- Datum: bench under the pump's centre; x right, y back, z up, mm.
- This upper half of a syringe pump's case holds syringe and drive.
- Barrels 6.5 to 30 across lie along x at y -12; a 29.3 barrel's axis is at z 99.4. The finger flange pushes the right end leftward with 100 N. The line, 2.6 across, leaves left.
- Drive frame: screw seats at z 69, at (-95.5,-17), (-95.5,55), (86.5,-24), (68,52).
- Right end: tube bush 20 across at y 18, z 69; clip stem 4 at y -12, z 75.5, peg 3.2 at z 64.
- Clamp: 12 hub, 4 rod at (88.5,6); underside travels z 89 to 121, square until 120.5, then turns.
- Lower case: 220x136; seam (y,z) (-70,21.5), (-41,16.5), (31,36.6), (70,20); wells end at z 63, at (±95,-36), (-20,57.5), (55,57.5).
- Handle spigots 6.5 at (-99.5,30,87), (81,34,107); 67 N up.
- Front, radius 180: keypad 205x66x0.45, window 134x41x1, name plate 47x10.5x0.5; behind the window a display on four 2.9 screws, 152x32 apart.
- IPX3, wiped daily; 10,000 yearly.

Two 30 degree slopes, whose planes meet at z = 82.5, form a trough. It centres every barrel over y = -12 without adjustment. The barrel's top then rises 25 mm from the smallest to the largest, within the clamp's 32 mm.

The syringe's flange bears on the right end wall, and the drive hangs from four bosses in this same part. The 100 N therefore closes here and need not cross the seam; shared evenly, each screw takes 25 N.

- **Tower:** it rises behind the clamp's hub. A 2.4 mm rib behind the hub ends at z = 120.5, so the clamp stays square on any barrel and turns only when lifted clear.
- **Clamp rod:** its boss has a 6.4 mm gland, which squeezes a 1.5 mm O-ring cord to 1.2 mm, or 20%.
- **Front:** a recess 0.45 mm deep lets the keypad lie flush.
- **Line:** five lugs at the trough's left end hold it.

PC-ABS V0 is injection moulded with 2.5 mm walls; a slide forms the holes in the right end. The four 2.4 mm holes for the display's screws run square to the display, 62 degrees off the mould's pull, so they are drilled after moulding.

The model, in CadQuery:

```python
"""Upper case."""

import cadquery as cq
from math import cos, hypot, radians, sin, sqrt, tan

HALF_W = 110
HALF_D = 68
SEAM_Z = 21
WALL, END_DRAFT, DRAFT, EDGE_R = 2.5, 2, 1, 2
V_Y, V_Z, V_SLOPE = -12, 82.5, 30  # the trough for the barrel
RIDGE_Z, DECK_Z, DECK_Y, BACK_SLOPE, SHOULDER_R = 93, 89, 20, 10, 22
RIDGE_Y = V_Y - (RIDGE_Z - V_Z) / tan(radians(V_SLOPE))
TOWER_X, TOWER_Y, TOWER_Z, TOWER_R, RIM_R, RIM_H = 71, 4, 117.5, 40, 13, 2.5
WAVE = [(-70, 21.5), (-42, 16.5), (4, 29), (70, 20)]  # the seam, seen from the end
LUGS = [(-104, -1), (-104, 1), (-96, 1), (-86, -1), (-76, 1)]  # tubing holders: x, side of the line
LINE_D, LUG_Z = 2.6, 93.5
CASE_SCREWS = [(-95, -36), (95, -36), (-20, 57.5), (55, 57.5)]
CASE_JOINT_Z = 63
PILOT = 2.4
BOSS_D = 6.5
COVE, ROOT_R = WALL / 2, 0.8  # inside corners between walls, and at the roots of bosses
FACE_R = 180
CHORD = cq.Vector(0, RIDGE_Y + HALF_D, RIDGE_Z - SEAM_Z)
FACE = cq.Plane(cq.Vector(0, -HALF_D, SEAM_Z) + CHORD * 0.5, cq.Vector(1, 0, 0), cq.Vector(1, 0, 0).cross(CHORD))
FACE_AXIS = -sqrt(FACE_R**2 - CHORD.Length**2 / 4)
FILM_T = 0.25
OVERLAY_T = 0.2
WINDOW_T = 1
RECESS, WINDOW_SEAT = FILM_T + OVERLAY_T, WINDOW_T + OVERLAY_T
PAD_HALF, PAD_TAPER, PAD_LOW, PAD_TOP = 102.5, 2.5, -34.5, 31.5
WINDOW_AT, WINDOW, WINDOW_LAP = (-8.5, -2.5), (130, 37), 2
TAIL_AT = (WINDOW_AT[0], -28)
TAIL_SLOT = (16, 7)
TAIL_NOTCH = 18
LCD_FRONT, LCD_T, LCD_HOLES, LCD_PILOT = -0.5, 6, (152, 32), 7
HANDLE_Y, HANDLE_W, HANDLE_END, HANDLE_T, HANDLE_SEAT = 30, 22, 92, 5, 25.5
HANDLE_SCREWS = [(-99.5, 0), (81, HANDLE_SEAT - HANDLE_T)]  # x, height of the seat
HANDLE = cq.Plane(
    cq.Vector(0, HANDLE_Y, DECK_Z - (HANDLE_Y - DECK_Y) * tan(radians(BACK_SLOPE))),
    cq.Vector(1, 0, 0),
    cq.Vector(0, sin(radians(BACK_SLOPE)), cos(radians(BACK_SLOPE))),
)
BARREL_D = 29.3
FLANGE_X = 108
FLANGE_T = 2
AXIS_Z = V_Z + BARREL_D / 2 / cos(radians(V_SLOPE))
TUBE_Y = 18
TUBE_Z = 69
LEFT_EARS = [(-95.5, -17), (-95.5, 55)]
RIGHT_EARS = [(86.5, -24), (68, 52)]
BUSH_X = 108.6
BUSH_D = 20
BUSH_CLIP = 3.9
BUSH_FLANGE = (22, 1.5)
LEAD_IN = 20
BUSH_LEAD = 1
GLAND_LEAD = 0.6
PAD_AT = (V_Y - TUBE_Y, AXIS_Z - TUBE_Z)
CLAMP_AT = (88.5, 6)
CLAMP_W = 12
ROD_D = 4
CLAMP_TRAVEL = 32
KEY_W = 2.4
KEY_R = 4.75
KEY_Z = DECK_Z + CLAMP_TRAVEL - 0.5
GUIDE_Z = 74
ROD_GLAND = (6.4, 2)  # O-ring 4 x 1.5
CLIP_Z = 75.5
CLIP_T = 3.4
CLIP_PEG = -11.5
PEG_D = 3.2
STEM_SEAT = 16.2
CLIP_X = FLANGE_X + FLANGE_T
CLIP_OPEN = 2
PIN_HEAD = (6.5, 1.2)
STEM_X = CLIP_X + CLIP_T - PIN_HEAD[1]
CLIP_SEAT, CLIP_SEAL_X = STEM_X - STEM_SEAT + 0.8, 107.3  # the washer under the clip's spring, and the seal behind the clip


def along(x):
    """The drive's frame at x."""
    return cq.Location(cq.Plane.named("YZ", (x, TUBE_Y, TUBE_Z)))


def grid(at, pitch):
    return [(at[0] + i * pitch[0] / 2, at[1] + j * pitch[1] / 2) for i in (-1, 1) for j in (-1, 1)]


def bodies(shapes):
    """Several shapes on one workplane, to be joined or cut together."""
    return cq.Workplane().newObject(shapes)


def beyond(at, normal):
    """The space on that side of a plane to which its normal points."""
    normal = cq.Vector(normal)
    across = cq.Vector(1, 1, 0).cross(normal)
    return cq.Workplane(cq.Plane(cq.Vector(at), across, normal)).rect(600, 600).extrude(300)


def post(at, d, z0, z1, taper=DRAFT):
    """A round boss or cored hole, d across at z0, that narrows by its draft toward z1."""
    base, way, high = cq.Vector(*at, z0), cq.Vector(0, 0, z1 - z0), abs(z1 - z0)
    if taper:
        return cq.Solid.makeCone(d / 2, d / 2 - high * tan(radians(taper)), high, base, way)
    return cq.Solid.makeCylinder(d / 2, high, base, way)


def lead_in(at, d, z, long):
    """The cone at the mouth of a bore d across that takes an O-ring; the bore runs from z the way of long."""
    return post(at, d + 2 * abs(long) * tan(radians(LEAD_IN)), z, z + long, LEAD_IN)


def slab(sketch, z0, z1, taper=DRAFT):
    """The sketch at z0, drawn to z1 with draft."""
    return cq.Workplane("XY", origin=(0, 0, z0)).placeSketch(sketch).extrude(z1 - z0, taper=taper)


def plate(at, size, r):
    """A rectangle with round corners."""
    return cq.Sketch().push([at]).rect(*size).reset().vertices().fillet(r).reset()


def block(at, size, z0, z1, r=0.5, taper=DRAFT):
    return slab(plate(at, size, r), z0, z1, taper)


def outline(wire, corners, grow=0):
    """The closed wire with its corners (point, radius) rounded, then grown."""
    face = cq.Face.makeFromWires(wire)
    for at, r in corners:
        face = face.fillet2D(r, cq.selectors.NearestToPointSelector((*at, 0)).filter(face.Vertices()))
    wire = face.outerWire()
    return cq.Sketch().face(wire.offset2D(grow)[0] if grow else wire)


def roots(part, places, d, levels):
    """The edges between two levels on which round bosses, about d across, stand on a wall."""

    def on(edge, at):
        return all(
            -0.1 < hypot(p.x - at[0], p.y - at[1]) - d / 2 < 0.4 and levels[0] < p.z < levels[1]
            for p in edge.positions([0, 0.5, 1])
        )

    return [e for e in part.edges().vals() if e.geomType() != "LINE" and any(on(e, at) for at in places)]


def below_seam():
    return (
        cq.Workplane("YZ")
        .moveTo(*WAVE[0])
        .threePointArc(WAVE[1], WAVE[2])
        .tangentArcPoint(WAVE[3], relative=False)
        .lineTo(100, WAVE[3][1])
        .lineTo(100, -30)
        .lineTo(-100, -30)
        .lineTo(-100, WAVE[0][1])
        .close()
        .extrude(150, both=True)
    )


def back_at(z):
    return HALF_D - (z - SEAM_Z) * tan(radians(DRAFT))


def shoulder(y, z):
    """Where the slope that falls from (y, z) meets the back wall."""
    fall, lean = tan(radians(BACK_SLOPE)), tan(radians(DRAFT))
    run = (back_at(z) - y) / (1 - fall * lean)
    return y + run, z - run * fall


def upper_form(inset):
    """The upper case as a solid, or the room in it."""
    low, deck_front = 5, V_Y + (DECK_Z - V_Z) / tan(radians(V_SLOPE))
    axis = FACE.toWorldCoords((0, 0, FACE_AXIS))
    bulge = FACE.toWorldCoords((0, 0, FACE_AXIS + FACE_R))
    nose = (axis.y - sqrt(FACE_R**2 - (low - axis.z) ** 2), low)
    profile = (
        cq.Workplane()
        .moveTo(*nose)
        .threePointArc((bulge.y, bulge.z), (RIDGE_Y, RIDGE_Z))
        .lineTo(V_Y, V_Z)
        .lineTo(deck_front, DECK_Z)
        .lineTo(DECK_Y, DECK_Z)
        .lineTo(*shoulder(DECK_Y, DECK_Z))
        .lineTo(back_at(low), low)
        .close()
        .val()
    )
    body = outline(
        profile,
        [
            ((RIDGE_Y, RIDGE_Z), max(3.5, inset + COVE + 0.25)),
            ((V_Y, V_Z), 2.5),
            ((deck_front, DECK_Z), 8),
            ((DECK_Y, DECK_Z), 8),
            (shoulder(DECK_Y, DECK_Z), SHOULDER_R),
        ],
        -inset,
    )
    points = [(TOWER_Y - 0.6, 40), (back_at(40), 40), shoulder(TOWER_Y, TOWER_Z), (TOWER_Y + 0.8, TOWER_Z)]
    tower = outline(
        cq.Wire.makePolygon([cq.Vector(*p) for p in points], close=True),
        [(shoulder(TOWER_Y, TOWER_Z), TOWER_R), ((TOWER_Y, TOWER_Z), 5)],
        -inset,
    )
    lean = radians(END_DRAFT)
    raised = (
        cq.Workplane("YZ")
        .placeSketch(tower)
        .extrude(120)
        .intersect(beyond((TOWER_X + inset, 0, TOWER_Z), (cos(lean), 0, -sin(lean))))
    )
    raised = raised.faces("<X").edges().filter(lambda e: e.Center().z > 41 + inset).fillet(4 - inset)

    form = cq.Workplane("YZ", origin=(-120, 0, 0)).placeSketch(body).extrude(240).union(raised)
    for side in (-1, 1):
        form = form.intersect(beyond((side * (HALF_W - inset), 0, SEAM_Z), (-side * cos(lean), 0, -sin(lean))))
    form = (
        form.faces("<X or >X")
        .edges()
        .filter(lambda e: e.Center().z > low + inset + 1)
        .fillet(max(EDGE_R - inset, COVE))
    )
    if not inset:  # the tower's foot
        foot = cq.Vector(TOWER_X + 15, TOWER_Y, DECK_Z)
        form = form.edges().filter(lambda e: (e.Center() - foot).Length < 5).fillet(COVE)
    return form


def panel(sketch, high, low):
    """What lies behind the sketch between two heights over the panel's curved face."""
    skin = (
        cq.Workplane("YZ", origin=(-HALF_W, 0, FACE_AXIS))
        .circle(FACE_R + high)
        .circle(FACE_R + low)
        .extrude(2 * HALF_W)
        .intersect(slab(sketch, -15, 15, 0))
    )
    return skin.val().moved(cq.Location(FACE))


def pad_edge(t):
    return PAD_HALF - PAD_TAPER * (t - PAD_LOW) / (PAD_TOP - PAD_LOW)


def keypad_outline(grow=0):
    corners = [(-pad_edge(PAD_TOP), PAD_TOP), (pad_edge(18), 18), (PAD_HALF, PAD_LOW), (-PAD_HALF, PAD_LOW)]
    wire = (
        cq.Workplane()
        .moveTo(*corners[0])
        .lineTo(30, PAD_TOP)
        .tangentArcPoint((59, 26.5), relative=False)
        .tangentArcPoint(corners[1], relative=False)
        .lineTo(*corners[2])
        .lineTo(*corners[3])
        .close()
        .val()
    )
    return outline(wire, [(at, 1.5) for at in corners], grow)


def name_outline(grow=0):
    corners = [(53, PAD_TOP), (pad_edge(21), 21), (pad_edge(PAD_TOP), PAD_TOP)]
    wire = (
        cq.Workplane()
        .moveTo(*corners[0])
        .threePointArc((78, 23.5), corners[1])
        .lineTo(*corners[2])
        .close()
        .val()
    )
    return outline(wire, [(at, 1) for at in corners], grow)


def window_outline(grow=0):
    return plate(WINDOW_AT, (WINDOW[0] + 2 * grow, WINDOW[1] + 2 * grow), 1.5 + grow)


def clamp_well(grow):
    """The slot in the tower in which the clamp goes down."""
    width = CLAMP_W + 0.8 + 2 * grow
    return (
        cq.Workplane("XY", origin=(CLAMP_AT[0], CLAMP_AT[1] - 6, DECK_Z - grow))
        .slot2D(12 + width, width, 90)
        .extrude(TOWER_Z + 5 - DECK_Z + grow, taper=-DRAFT)
    )


def tower_rim():
    """The lip round the back of that slot."""
    top = TOWER_Z + RIM_H
    return (
        cq.Workplane(obj=post(CLAMP_AT, 2 * RIM_R, top, TOWER_Z - 4, -DRAFT))
        .cut(post(CLAMP_AT, 2 * RIM_R - 3, top, TOWER_Z - 4))
        .intersect(beyond((*CLAMP_AT, TOWER_Z - 4), (0, 1, -0.2)))
        .intersect(beyond((0, TOWER_Y, top), (0, -tan(radians(BACK_SLOPE)), -1)))
    )


def bush_pad():
    """Inside the right-hand wall: a square seat for the bush's circlip, which runs out into the leaning wall."""
    half = (BUSH_D + 5.4) / 2
    foot = half - 40 * tan(radians(0.7))
    return (
        cq.Workplane("YZ", origin=(HALF_W, TUBE_Y, TUBE_Z))
        .circle(BUSH_D / 2 + 2)
        .extrude(-10)
        .polyline([(-foot, 0), (foot, 0), (half, 40), (-half, 40)])
        .close()
        .extrude(-10)
        .intersect(beyond((BUSH_X - BUSH_CLIP + 0.12, 0, TUBE_Z), (1, 0, tan(radians(0.55)))))
    )


def handle_seat(grow):
    y = HANDLE_Y + (HANDLE_SEAT - HANDLE_T / 2) * sin(radians(BACK_SLOPE))
    return (
        cq.Workplane("XY", origin=(HANDLE_END - 20, y, TOWER_Z - 16))
        .slot2D(40.6 + 2 * grow, HANDLE_W + 0.4 + 2 * grow)
        .extrude(21, taper=-DRAFT)
        .intersect(beyond(HANDLE.toWorldCoords((0, 0, HANDLE_SEAT - HANDLE_T - grow)), HANDLE.zDir))
    )


def upper_room():
    x, y = CLAMP_AT
    room = upper_form(WALL).cut(clamp_well(WALL))
    # where the well's wall meets the front and the top of the tower
    room = room.edges(cq.selectors.BoxSelector((x - 10, y, DECK_Z), (x + 10, y + 10, TOWER_Z))).fillet(COVE)
    room = room.cut(handle_seat(WALL))
    # where the handle's seat meets the tower's flank
    return room.edges(
        cq.selectors.NearestToPointSelector((TOWER_X + WALL, HANDLE_Y + 4, TOWER_Z - 13))
    ).fillet(COVE)


def handle_holes():
    places = [HANDLE.toWorldCoords((x, 0, z - WALL / 2)) for x, z in HANDLE_SCREWS]
    return [post((p.x, p.y), BOSS_D + 0.9, p.z + 2, p.z - WALL - 2, 0) for p in places]


CLIP_AT = (PAD_AT[0], CLIP_Z - TUBE_Z)
CLIP_HOLES = [(CLIP_AT, ROD_D), ((CLIP_AT[0], CLIP_AT[1] + CLIP_PEG), PEG_D)]


def end_holes():
    """Through the right-hand wall: tube bush, clip stem and clip peg, with the seats of the bush and the clip's seal."""
    bores = [((0, 0), BUSH_D + 0.1)] + [(at, d + 0.25) for at, d in CLIP_HOLES]
    holes = [post(at, d, 3, -7, 0).moved(along(HALF_W)) for at, d in bores]
    mouth = [lead_in((0, 0), BUSH_D + 0.1, 0, -BUSH_LEAD), post((0, 0), BUSH_D + 2.6, 0, 5, 0)]
    seal = (
        cq.Workplane("YZ", origin=(CLIP_SEAL_X, TUBE_Y + CLIP_AT[0], TUBE_Z + CLIP_AT[1] + CLIP_PEG / 2))
        .slot2D(8.4 - CLIP_PEG, 8.4, 90)
        .extrude(5)
    )
    return holes + [part.moved(along(BUSH_X)) for part in mouth] + [seal.val()]


def panel_cuts():
    """Recesses for keypad, name plate and window, their upper edges drawn out along the mould's pull; openings for the display and the keypad's tail."""
    cuts = [panel(plan, 1, -WALL - 0.3) for plan in (window_outline(), plate(TAIL_AT, TAIL_SLOT, 0.5))]
    for plan, grow, depth in (
        (keypad_outline, 0, RECESS),
        (name_outline, 0, RECESS),
        (window_outline, WINDOW_LAP, WINDOW_SEAT),
    ):
        skin = panel(plan(grow + 0.15), 1, -depth + 0.02)
        floor = [f for f in skin.Faces() if f.normalAt().dot(FACE.zDir) < -0.9][0]
        cuts += [panel(plan(grow + 0.25), 1, -depth), cq.Solid.extrudeLinear(floor, cq.Vector(0, -0.1, 4))]
    return cuts


def tail_land():
    """A land on which the overlay seals below the tail."""
    top = TAIL_AT[1] - TAIL_SLOT[1] / 2 - 0.1
    high = top - PAD_LOW + 0.5
    plan = cq.Sketch().push([(TAIL_AT[0], top - high / 2)]).rect(TAIL_NOTCH - 0.2, high).reset()
    return panel(plan, -OVERLAY_T, -1)


def display_pilots():
    back = LCD_FRONT - LCD_T
    return [post(at, PILOT, back, back + LCD_PILOT, 0).moved(cq.Location(FACE)) for at in grid(WINDOW_AT, LCD_HOLES)]


def make_upper_case():
    hanging = [(at, CASE_JOINT_Z) for at in CASE_SCREWS] + [(at, TUBE_Z) for at in LEFT_EARS + RIGHT_EARS]

    # bosses and ribs
    inside = bush_pad().union(bodies([post(at, BOSS_D, z, RIDGE_Z, -0.6) for at, z in hanging]))
    inside = inside.union(bodies([post(CLAMP_AT, ROD_D + 5.6, GUIDE_Z, DECK_Z, -0.6)]))
    inside = inside.union(
        block((CLIP_SEAT + CLIP_OPEN + 5, V_Y), (10, 1.8), CLIP_Z + 3.4, V_Z, taper=-0.6)
    )  # stop for the flange clip
    for at in grid(WINDOW_AT, LCD_HOLES):
        seat = FACE.toWorldCoords((*at, LCD_FRONT - LCD_T))
        behind = block(at, (20, 60), LCD_FRONT - LCD_T, -30, taper=0).val().moved(cq.Location(FACE))
        inside = inside.union(
            block((seat.x, seat.y - 8), (5.4, 20), seat.z - 5, RIDGE_Z, taper=-0.6).cut(behind)
        )
    inside = inside.intersect(upper_form(WALL / 2))

    lugs = [
        block((x, V_Y + side * (LINE_D / 2 + 3.5)), (4, 7), LUG_Z, V_Z - 1, 1.8, -DRAFT).val() for x, side in LUGS
    ]
    case = (
        upper_form(0)
        .union(tower_rim())
        .union(bodies([post((0, 0), BUSH_FLANGE[0] + 0.6, 0, -1.5, 0).moved(along(BUSH_X))]))
        .union(bodies(lugs))
        .cut(upper_room())
        .cut(below_seam())
        .cut(clamp_well(0))
        .cut(handle_seat(0))
        .union(inside)
        .union(block((CLAMP_AT[0], CLAMP_AT[1] + KEY_R + 1.75), (KEY_W, 3.5), KEY_Z, DECK_Z - 0.5, taper=-0.55))
    )
    case = case.newObject(roots(case, [at for at, _ in hanging], BOSS_D, (TUBE_Z + 1, RIDGE_Z))).fillet(ROOT_R)

    room = upper_form(WALL)
    pilots = [room.intersect(post(at, PILOT + 0.1, z, RIDGE_Z, 0.55)).val() for at, z in hanging]
    gland = [
        post(CLAMP_AT, ROD_GLAND[0], GUIDE_Z, GUIDE_Z + ROD_GLAND[1], 0),
        lead_in(CLAMP_AT, ROD_GLAND[0], GUIDE_Z, GLAND_LEAD),
    ]
    rod = post(CLAMP_AT, ROD_D + 0.18, DECK_Z + 1, GUIDE_Z, -0.55)
    return (
        case.cut(bodies(pilots))
        .cut(bodies(gland))
        .cut(bodies([rod, *handle_holes(), *end_holes()]))
        .cut(bodies(panel_cuts()))
        .union(bodies([tail_land()]))
        .cut(bodies(display_pilots()))
    )


result = make_upper_case()
```
